Please design the piece that hangs a gear motor under a vertical lead screw. The datum is the screw's axis at the motor's top face: x across, y to the rear, z up.

- Two posts, from x ±30 to ±50: front faces at y −10, M5 threads at x ±40, z 10, open to the front.
- Motor: 36 mm across, pilot 21.96 mm and 2 mm high, four M3 threads 8 mm deep on a 28 mm circle at 45 degrees.
- Coupling: 19 mm across, from z 9 upward. Its lower clamp screw, at z 12.5, is turned from the front.
- A carriage runs past on rails. Its blocks have inner faces at x ±24, and its plate's front face is at y 25.

The mount takes 0.7 N m of motor torque and the motor's 0.4 kg; other bearings hold the screw. 300 a year.

Posts and moving blocks on both sides and a plate behind leave room for a tongue between the rails. I make it 44 mm wide, 2 mm clear of each block, and end it at y 22, 3 mm short of the carriage. Two ears lie on the posts' front faces, 15 mm thick, drilled 5.5 mm.

It is milled from 6061-T6 plate, 20 mm high. A 6 mm floor carries the motor: a 22 mm bore with a lead-in centres the pilot, and M3x12 screws reach 6 mm into the threads. Above the floor a 38 mm pocket clears the coupling and the screw heads, whose edges lie 16.75 mm from the axis. Its side walls are 3 mm, enough because torque puts only 0.7 / 0.08 = 9 N on each ear. A 22 mm slot opens the pocket forward for the key.

The model, in FreeCAD:

```python
"""Motor mount."""

import math

import FreeCAD as App
import Part
from FreeCAD import Vector

UP = Vector(0, 0, 1)
BACK = Vector(0, 1, 0)
SIDES = (-1, 1)
CLEAR = {3: 3.4, 4: 4.5, 5: 5.5, 6: 6.6}
lead_in = 0.5
post_x = 40
post_w = 20
lift_block_h = 20
coupling_slot = 22
rail_block_w, rail_block_gap = 32, 2  # the carriage's blocks pass on either side of the mount
motor_screw_r = 14


def polar(bearing, r):
    return Vector(r * math.sin(math.radians(bearing)), -r * math.cos(math.radians(bearing)), 0)


def ring_of(bearings, r):
    return [polar(b, r) for b in bearings]


def bores(d, points, way, depth):
    return [Part.makeCylinder(d / 2, depth, p, way) for p in points]


def seat(d, at, depth):
    """A bore with a lead-in, sunk into the face that the place stands on."""
    bore = Part.makeCylinder(d / 2, depth - lead_in, Vector(0, 0, -depth))
    mouth = Part.makeCone(d / 2, d / 2 + lead_in, lead_in, Vector(0, 0, -lead_in))
    return bore.fuse(mouth).transformed(at.toMatrix())


def round_corners(shape, x, y, r):
    """Round the upright edges at (-x, y) and (x, y)."""
    edges = [
        e for e in shape.Edges
        if e.BoundBox.ZLength > lift_block_h - 0.01
        and abs(abs(e.CenterOfMass.x) - x) < 0.01
        and abs(e.CenterOfMass.y - y) < 0.01
    ]
    return shape.makeFillet(r, edges)


def lift_block_blank():
    half = post_x - rail_block_w / 2 - rail_block_gap
    shoulder = -post_w / 2
    corners = [
        (-50, -25), (50, -25), (50, shoulder), (half, shoulder),
        (half, 22), (-half, 22), (-half, shoulder), (-50, shoulder),
    ]
    points = [Vector(x, y, 0) for x, y in corners]
    plan = Part.Face(Part.makePolygon(points + points[:1]))
    blank = plan.extrude(UP * lift_block_h)
    blank = round_corners(blank, 50, -25, 2)
    blank = round_corners(blank, 50, shoulder, 2)
    blank = round_corners(blank, half, 22, 4)
    blank = round_corners(blank, half, shoulder, 5.5)
    return blank.cut(bores(CLEAR[5], [Vector(side * post_x, -25, lift_block_h / 2) for side in SIDES], BACK, 15))


def coupling_pocket(d, z0, z1):
    """A round pocket with a slot out to the front."""
    x = coupling_slot / 2
    y = -math.sqrt((d / 2) ** 2 - x ** 2)
    left, right = Vector(-x, y, z0), Vector(x, y, z0)
    front_left, front_right = Vector(-x, -30, z0), Vector(x, -30, z0)
    wire = Part.Wire([
        Part.Arc(right, Vector(0, d / 2, z0), left).toShape(),
        Part.LineSegment(left, front_left).toShape(),
        Part.LineSegment(front_left, front_right).toShape(),
        Part.LineSegment(front_right, right).toShape(),
    ])
    return Part.Face(wire).extrude(UP * (z1 - z0))


motor_screws = ring_of(range(45, 360, 90), motor_screw_r)

mount = lift_block_blank()
mount = mount.cut(coupling_pocket(38, 6, lift_block_h))  # a key reaches the coupling's lower screw here
mount = mount.cut(seat(22, App.Placement(Vector(0, 0, 0), App.Rotation(Vector(1, 0, 0), 180)), 6))
mount = mount.cut(bores(CLEAR[3], motor_screws, UP, 6))

result = mount.removeSplitter()
Part.show(result)
```
